Sixteen of these a year hold a rover's inner drive plate parallel to its side wall, 76 mm from face to face, and keep the axle bores in the two plates in line. Measured from the wall's inner face along the stay's axis, the 5 mm wall lies behind zero and the 6 mm drive plate starts at 76 mm; each has a 10 mm H8 hole on the axis and can be reached from its far side. A stay may see 950 N across its axis, a chain passes 22 mm from that axis, and the wall's outside is exposed to rain.

Spacing and alignment are two jobs, and one turned bar can do both. Square shoulders 76 mm apart set the gap, and a 9.97 mm spigot, 4 mm long, at each end dowels the plates together. Each spigot is shorter than its plate is thick, so a screw with a heavy washer, 17 mm across and 3 mm thick, clamps the plate on the shoulder and not on the spigot. An M6 head alone would barely span the 10 mm hole.

The body is 18 mm bright bar in 6061-T6. With both ends held, 950 N bends it by 950 x 38 = 36 N m, or about 63 MPa. The same moment, tipping about the edge of the shoulder's face at 8.5 mm, pulls the end screw with 4.2 kN, which an M6 holds. The chain still clears the bar by 13 mm.

Both ends are tapped M6, 16 mm deep. The holes are blind, so rain can't get into the hull along the threads. It could still creep round the spigot, which has play in its hole, so the shoulder at the wall is bedded in flange sealant.

The model, in build123d:

```python
"""Rail stay. Its shoulders space wall and rail, and its spigots dowel them together."""

from build123d import *

HULL_W = 500
WALL_T = 5
RAIL_T = 6
ANGLE_T = 3
WALL_OUT = HULL_W / 2 - ANGLE_T
WALL_IN = WALL_OUT - WALL_T
PITCH = {3: 0.5, 4: 0.7, 5: 0.8, 6: 1, 8: 1.25, 10: 1.5, 16: 2}
CORE = {3: 2.5, 4: 3.3, 5: 4.2, 6: 5, 8: 6.8, 10: 8.5}
RAIL_IN = 160
RAIL_OUT = RAIL_IN + RAIL_T
SEAT_PLAY = 0.03
STAY_D = 18
STAY_THREAD = 16
DOWEL_D = 10
DOWEL_L = 4


def half_section(*corners):
    """The section of a turned piece, through corners (diameter, z) or (diameter, z, chamfer)."""
    spots, points = [Vector(c[0] / 2, c[1]) for c in corners], []
    for k, (corner, spot) in enumerate(zip(corners, spots)):
        sides = (spots[k - 1], spots[(k + 1) % len(spots)])
        points += [spot + (side - spot).normalized() * corner[2] for side in sides] if len(corner) > 2 else [spot]
    with BuildSketch(Plane.XZ, mode=Mode.PRIVATE) as sketch:
        Polygon(*points, align=None)
    return sketch.sketch


def turn(*corners, mode=Mode.ADD):
    revolve(half_section(*corners), Axis.Z, mode=mode)


def holes(diameter, spots, depth=None):
    with Locations(*spots):
        Hole(diameter / 2, depth)


def blind_threads(size, depth, places):
    """Tapped so deep, and drilled three pitches deeper."""
    holes(size, places, depth)
    holes(CORE[size], places, depth + 3 * PITCH[size])


length, spigot = WALL_IN - RAIL_OUT, DOWEL_D - SEAT_PLAY
with BuildPart() as stay:
    turn((0, -DOWEL_L), (spigot, -DOWEL_L, 0.5), (spigot, 0), (STAY_D, 0, 0.5), (STAY_D, length, 0.5), (spigot, length), (spigot, length + DOWEL_L, 0.5), (0, length + DOWEL_L))
    blind_threads(6, STAY_THREAD, [(0, 0, -DOWEL_L), (0, 0, length + DOWEL_L)])

result = stay.part
```
